This lever presses a heated sealing blade on tape. Datum: the pivot's axis and the bracket's inner cheek; distances run upstream and outward.

- Pivot: 8 mm pin in a bought sintered bush, 12 × 12 mm, which needs oil. The pin's shoulder stops the bush at 23 mm outward. A spring, 11 mm across, pushes from the cheek.
- Bracket: outer cheek at 26.5 mm, floor 17 mm below the axis.
- Cylinder: 42 mm upstream, 17.5 mm outward. A 4 mm screw pulls down with 45 N through a 9 mm washer, 10 mm above the axis when closed. A return spring pushes up from below.
- Blade carrier: a 10 mm insulating shank, 77 mm upstream, with collars bearing at 10 and 31 mm outward, and a 4 mm steadying pin at 62 mm.

The blade pushes back with 20 N. The lever swings 2.5° and shifts ±0.5 mm along the pivot. A lead clip needs an M4 thread on top, 16.5 mm upstream. 120 a year.

The bores must be parallel and the arm light, so the lever is milled from 6061 bar: 104 mm long, 20 mm high and 13 mm thick. A boss at the blade's end widens it to 21 mm, which fills the space between the shank's collars and guides the shank over twice its diameter.

The pivot's bore runs right through while the bush is 1 mm shorter. The recess that remains centres the spring. A 4.2 mm hole from the top feeds the bush with oil.

The cylinder's screw passes through a slot 5.5 mm wide. A 2.5° swing over 20 mm of height needs 0.9 mm, and the slot gives 1.5 mm. It is 9.4 mm long across the lever, which covers the ±0.5 mm shift. Only 3.6 mm of the width is left there, yet the stress is small: 20 × 35 = 700 N mm on 3.6 × 20 mm gives 3 MPa.

The part in CadQuery (millimetres):

```python
"""Rear head lever.

The origin is on the pivot's axis, 10 mm inward of the cheek's face, so every y here is 10 mm more than the brief's distance outward.
Upstream is -x and up is +z. The lever is drawn with outward along +y; the mirror at the end turns outward to -y.
"""

import cadquery as cq

SIDES = (-1, 1)  # rear, front
PITCH = {3: 0.5, 4: 0.7, 5: 0.8, 6: 1, 8: 1.25, 14: 2}
DOWEL_PRESS = 0.02
LEAD_IN = 0.4

PIVOT_BUSH_D = 12
INSULATOR_D = 10
SHOE_PIN_D = 4
BRACKET_X = (-16.5, 18.5)
LEVER_Y, LEVER_HALF, LEVER_BOSS_Y, OIL_HOLE_D, OIL_HOLE_X = (20, 33), 10, 41, 4.2, (0, -7.5)
SHOE_X = -77
SHOE_PIN_X = 15
SEAM_RANGE = (-0.5, 3.4)
RAM_X = -42
RAM_Y = 27.5
LEAD_CLIP_X, LEAD_CLIP_Y, LEAD_CLIP_T, LEAD_CLIP_REACH = -27, sum(LEVER_Y) / 2, 1.2, 10.5
LEAD_CLIP_SCREW_D, LEAD_CLIP_SCREW_LENGTH = 4, 8


def about(middle, size):
    return middle - size / 2, middle + size / 2


def tapped(d, length, seat, spare=2):
    """A blind tapped hole under the seat, spare pitches past the screw with the tap drill two more, and the drill's point."""
    pitch = PITCH[d]
    drill = d - pitch
    thread_end = length + spare * pitch
    drill_end = length + (spare + 2) * pitch
    return (
        cq.Workplane("XZ", origin=seat)
        .polyline([
            (0, 0),
            (d / 2, 0),
            (d / 2, -thread_end),
            (drill / 2, -thread_end),
            (drill / 2, -drill_end),
            (0, -drill_end - 0.3 * drill),
        ])
        .close()
        .revolve(360, (0, 0, 0), (0, 1, 0))
    )


side = -1

y0, y1 = LEVER_Y
x0, x1 = about(SHOE_X, 17)

part = (
    cq.Workplane("XY")
    .polyline([(x0, y0), (BRACKET_X[1], y0), (BRACKET_X[1], y1), (x1, y1), (x1, LEVER_BOSS_Y), (x0, LEVER_BOSS_Y)])
    .close()
    .extrude(LEVER_HALF, both=True)
    .edges(cq.selectors.NearestToPointSelector((x1, y1, 0)))
    .fillet(5)
)

# pivot bush bore, with its lead-in
part = part.copyWorkplane(cq.Workplane("ZX", origin=(0, y1, 0))).cskHole(
    PIVOT_BUSH_D, PIVOT_BUSH_D + 2 * LEAD_IN, 90
)

# oil soaks from here into the sintered bush
part = part.copyWorkplane(
    cq.Workplane("XY", origin=(OIL_HOLE_X[SIDES.index(side)], (y0 + y1) / 2, LEVER_HALF))
).hole(OIL_HOLE_D, LEVER_HALF)

# insulator and shoe pin
part = part.copyWorkplane(cq.Workplane("ZX", origin=(SHOE_X, LEVER_BOSS_Y, 0))).hole(INSULATOR_D)
part = part.copyWorkplane(
    cq.Workplane("ZX", origin=(SHOE_X + SHOE_PIN_X, LEVER_BOSS_Y, 0))
).hole(SHOE_PIN_D - DOWEL_PRESS)

# ram slot
part = (
    part.copyWorkplane(cq.Workplane("XY", origin=(RAM_X, RAM_Y - sum(SEAM_RANGE) / 2, 0)))
    .slot2D(SEAM_RANGE[1] - SEAM_RANGE[0] + 5.5, 5.5, 90)
    .cutThruAll()
)

# lead clip screw
part = part.cut(
    tapped(
        LEAD_CLIP_SCREW_D,
        LEAD_CLIP_SCREW_LENGTH,
        (LEAD_CLIP_X + LEAD_CLIP_REACH, LEAD_CLIP_Y, LEVER_HALF + 2 * LEAD_CLIP_T),
    )
)

if side < 0:
    part = part.mirror("XZ")

result = part
```
